- Lower crossbar of a forklift's lift carriage, between two side plates whose inner faces are 516 mm apart.
- Datum: centre plane, and the axis of two tilt cylinders' trunnions.
- A chain yoke is welded under the bar, its top 190 mm below the axis. Two chains pull up on it with 17 kN each, 29 mm either side of centre and 48 mm in front of the axis. Chains and anchors are 18 mm deep, front to back.
- Two trunnion brackets seat on the bar's rear face, 61 mm in front of the axis. Each has M12 threads 176 mm from centre, 95 and 165 mm below the axis. Each is pushed back with up to 19.6 kN at the axis.
- A ram stands 36 mm in front of the axis. A tilting frame swings above; stay 60 mm below the axis.
- 30 a year.

Two loads cross in this bar. The chains bend it upright: 17 kN x 229 mm = 3.9 kN m. The trunnion brackets bend it flat and twist it, because they push 130 mm above its middle.

I choose S355 flat bar, 120 x 30 mm. On edge it carries the chains with 54 MPa. Flat, 19.6 kN at 82 mm from the side plate makes 1.6 kN m, or about 115 MPa across the screw holes. The twist adds some 84 MPa of shear near the ends. The chains pull 28 mm behind the bar's middle and ease it a little, which I leave out. Together that stays near 190 MPa.

The 120 mm height runs from the yoke up to 70 mm below the axis, 10 mm short of the limit. The rear face clears the ram by 25 mm, and the chains and their anchors by 4 mm.

The stock size is already right, so the bar is sawn to 516 mm, drilled with four 13.5 mm holes and welded between the side plates.

The model, in CadQuery:

```python
"""Lower carriage bar.

The origin is the middle of the bar, 76 mm in front of the trunnions' axis and 130 mm below it; Y points to the rear, Z up.
"""

import cadquery as cq

PLATE = 20
WEB_T = 15
RAIL_PITCH = 52
INNER_X = 320
CARRIAGE_X, CARRIAGE_T = INNER_X - RAIL_PITCH + WEB_T, 25
CARRIAGE_BAR_T = 30
CARRIAGE_BAR_H = (120, 80)
TILT_RAM_X = 222


def grid(us, vs):
    return [(u, v) for u in us for v in vs]


def pm(v):
    return (-v, v)


CARRIAGE_IN = CARRIAGE_X - CARRIAGE_T
TRUNNION_X = TILT_RAM_X - 36 - PLATE / 2
TRUNNION_SCREWS = grid(pm(TRUNNION_X), pm(35))

bar = (
    cq.Workplane("XY")
    .box(2 * CARRIAGE_IN, CARRIAGE_BAR_T, CARRIAGE_BAR_H[0])
    .faces("<Y")
    .workplane(centerOption="CenterOfBoundBox")
    .pushPoints(TRUNNION_SCREWS)
    .hole(13.5)
)

result = bar
```
